This housing holds the motor of a spinning-disc spray head under a drone's arm. Yearly need: 2,000. Heights are from your lower rim.

- Motor: 28 × 45 mm, shaft 6 mm, pointing down, standing at 12.5 mm. Two M2.5 threads in its foot, 8 mm either side of the axis. It sheds 55 W and should stay within 65 K of the air, in the rotor's wash.
- Disc: 60 mm across, spinning just below you, its top at about -2 mm and its hub up to 3 mm. A well of 20 mm radius in its middle takes the liquid.
- Feed: a 6 mm steel tube comes down beside the motor, 17.1 mm from the axis, and must end over that well.
- Hood: a plastic hood opens downward at 48 mm, 46.6 mm wide inside and narrowing slightly. It carries you on two 2.2 mm tapping screws through its wall at 53 mm, in line with the motor's threads and square to the feed tube.

Wash water runs down inside the hood and mustn't stay. Spray drifts back up from the disc.

The motor's heat decides the material. A die-cast A380 cup is its heat sink. Below the hood a plain one would have about 97 cm² of its outside in the wash; at about 85 W/m²K, 55 W would raise it by 67 K, and their way out through the 2.5 mm floor would add about 14 K, that up the thin wall about 6 K. That would put the motor 87 K above the air, 22 K too much. The underside, in air that the disc stirs, takes off some of that, but how much isn't known. So the cup has twelve upright fins outside, on average 2 mm thick and 8 mm deep, from the shroud to 1 mm below the hood. With their 69 cm² more, 166 cm² in all, the cup rises by 39 K and the motor, with the same 20 K for floor and wall, comes to about 59 K; that is to be tested. Fins 6 mm deep would leave only about 1 K to the limit.

The cup is about 41 mm wide inside at its floor, which leaves just enough room for the feed tube between motor and wall. Two full-height ribs reach to 0.2 mm from the motor at its foot, a little further off above because of the draft, and give the hood's screws their depth. Across that air they carry less than 1 W to the wall; the rest goes through the floor. The motor stands on a 2.5 mm floor, held by two screws from below.

Outside, the cup is 45.6 mm across at its top and enters the hood by 10 mm, where two small screws hold it. The wall thickens from 1.4 mm at the top to about 3 mm at the floor, which gives the draft.

Below, the casting flares to a shroud 80 mm across, which covers the disc. Three 4 mm drains, 17 mm from the axis, drop water into the disc's well. The feed tube, 0.1 mm from the motor and 0.25 mm from the wall, dams its side of the ribs, so that side has a drain each side of the tube; with only one, water would stay between the tube and the other rib. The side without the tube needs one.

The model, in CadQuery:

```python
"""Atomizer housing. Die-cast motor cup with a shroud over the disc. It is the motor's heat sink, with about 166 cm2 in the rotor's wash, fins included."""

import cadquery as cq

BOND_GAP = 0.1
SHELL = 2.5
HOOD_RIM = -208
SHROUD_Z, SHROUD_R, SHROUD_FLOOR, HOUSING_H, HOUSING_R = -256, 40, 10, 58, 22.8
FIN_R, FIN_W, FIN_TOP = 31.6, 2.8, HOOD_RIM - SHROUD_Z - 1  # reach and width at the foot; the draft thins a fin to 1.4 at its top
SPIN_MOTOR_D = 28
SPIN_SHAFT_D = 6
SPIN_SCREW_Y = 8
HOOD_SCREW_Z = 5
FEED_X = -17.1
FEED_D = 6
CUP_DRAINS = [(-12, -12), (-12, 12), (12, 12)]  # one in each space between the cup's ribs and the feed tube, over the disc's well
DRAIN_D = 4
SIDES = (-1, 1)

floor = SHROUD_FLOOR + SHELL
side_view = (
    cq.Workplane("XZ")
    .polyline([(22, 11.5), (33, 6), (33, HOUSING_H), (22, HOUSING_H)])  # its foot ends inside the shroud's wall
    .close()
    .extrude(3, both=True)
)
fin = (
    cq.Workplane("XY", origin=(0, 0, 6))
    .center((20 + FIN_R) / 2, 0)
    .rect(FIN_R - 20, FIN_W)
    .extrude(FIN_TOP - 6, taper=1)
    .intersect(side_view)
)

housing = (
    cq.Workplane("XZ")
    .polyline([
        (0, SHROUD_FLOOR), (23, SHROUD_FLOOR), (SHROUD_R - 2.5, 1.5), (SHROUD_R - 2.4, 0), (SHROUD_R, 0), (SHROUD_R - 0.05, 3), (HOUSING_R + 0.7, 13.5),
        (HOUSING_R, HOUSING_H), (HOUSING_R - 1.4, HOUSING_H), (HOUSING_R - 2.45, floor), (0, floor),
    ])
    .close()
    .revolve(360, (0, 0), (0, 1))
    # the circles' centres lie on the axis
    .edges(cq.selectors.NearestToPointSelector((0, 0, 3)))
    .fillet(1)
    .edges(cq.selectors.NearestToPointSelector((0, 0, 13.5)))
    .fillet(4)
)

# ribs for the hood screws
rib_in = SPIN_MOTOR_D / 2 + 0.2
for side in SIDES:
    rib = (
        cq.Workplane("XY", origin=(0, side * (rib_in + HOUSING_R) / 2, floor))
        .rect(5.6, HOUSING_R - rib_in)
        .extrude(HOUSING_H - floor, taper=1)
    )
    housing = housing.union(rib)

for angle in range(15, 360, 30):  # twelve, none of them under a hood screw
    housing = housing.union(fin.rotate((0, 0, 0), (0, 0, 1), angle))

for side in SIDES:
    screw = (
        cq.Workplane("XZ", origin=(0, side * (HOUSING_R + 1), HOOD_RIM + HOOD_SCREW_Z - SHROUD_Z))
        .circle(1.75 / 2)
        .extrude(side * 9)
    )
    housing = housing.cut(screw)

# holes through the cup's floor: feed tube, motor screws, shaft and drains
cup_floor = cq.Workplane("XY", origin=(0, 0, floor))
for points, d in [
    ([(FEED_X, 0)], FEED_D + BOND_GAP),
    ([(0, side * SPIN_SCREW_Y) for side in SIDES], 2.8),
    ([(0, 0)], SPIN_SHAFT_D + 2),
    (CUP_DRAINS, DRAIN_D),
]:
    housing = housing.copyWorkplane(cup_floor).pushPoints(points).hole(d)

result = housing
```
